On the flat outer track of a vibratory bowl, plugs 20 mm long and 2.4 mm thick drift outward and need an edge that gathers them toward the outlet. Datum is the bowl's axis, at the track's top surface, x to the right and y to the rear: the bowl's wall has a radius of 125 mm, the track's outer edge a radius of 151.2 mm about a point at x = -10 mm, plugs come out of the wall from 180° on, anticlockwise seen from above, and the outlet channel starts at x = 0 with its outer side's inner face at y = -146.9 mm. A sensor block reaches over the edge 7 mm above the track, with a leg 149.7 mm from that same point; everything shakes at 50 Hz, the plugs weigh a few grams, and 120 are needed a year.

The plugs need a smooth guiding face without steps. The fence is a strip of 2 mm stainless, laser cut, rolled to one radius and welded on the track.

Its inner face has a radius of 147.2 mm about the same offset point as the track's edge. That leaves 2 mm of track outside it for the weld, and 0.5 mm to the sensor block's leg.

The offset does the gathering. At the start the fence stands 32 mm from the bowl's wall, and at the outlet 22 mm, just over a plug's length. It begins at 178° about its own centre, before the first plugs come out, and ends at 273.8°. There its face meets the outlet's side at y = -146.9 mm, so no plug catches on a corner.

At 6 mm the fence is two and a half plugs high, which keeps hopping plugs in, and it passes 1 mm under the sensor block.

The model, in build123d:

```python
"""Track fence, built about its own centre, which lies at x = -10 from the bowl's axis; z = 0 is the track's top."""

from build123d import *

UP = (0, 0, 1)


def sketch(corners, plane=Plane.XY):
    """A closed outline through (u, v) or (u, v, radius) corners."""
    with BuildSketch() as outline:
        Polygon(*[c[:2] for c in corners], align=None)
        for u, v, radius in [c for c in corners if len(c) > 2 and c[2]]:
            fillet(outline.vertices().sort_by_distance((u, v, 0))[0], radius)
    return plane * outline.sketch


def sector(r0, r1, z0, z1, start, end, mode=Mode.ADD, x=0):
    """About an upright axis through x."""
    revolve(Pos(x, 0, 0) * sketch(rectangle(r0, r1, z0, z1), Plane.XZ.rotated((0, 0, start))), Axis((x, 0, 0), UP), end - start, mode=mode)


def rectangle(u0, u1, v0, v1, radius=0):
    return [(u0, v0, radius), (u1, v0, radius), (u1, v1, radius), (u0, v1, radius)]


WALL_T = 2
FENCE_R = 147.2
FENCE_HEIGHT = 6
FENCE_ARC = (178, 273.8)

with BuildPart() as fence:
    sector(FENCE_R, FENCE_R + WALL_T, 0, FENCE_HEIGHT, *FENCE_ARC)

result = fence.part
```
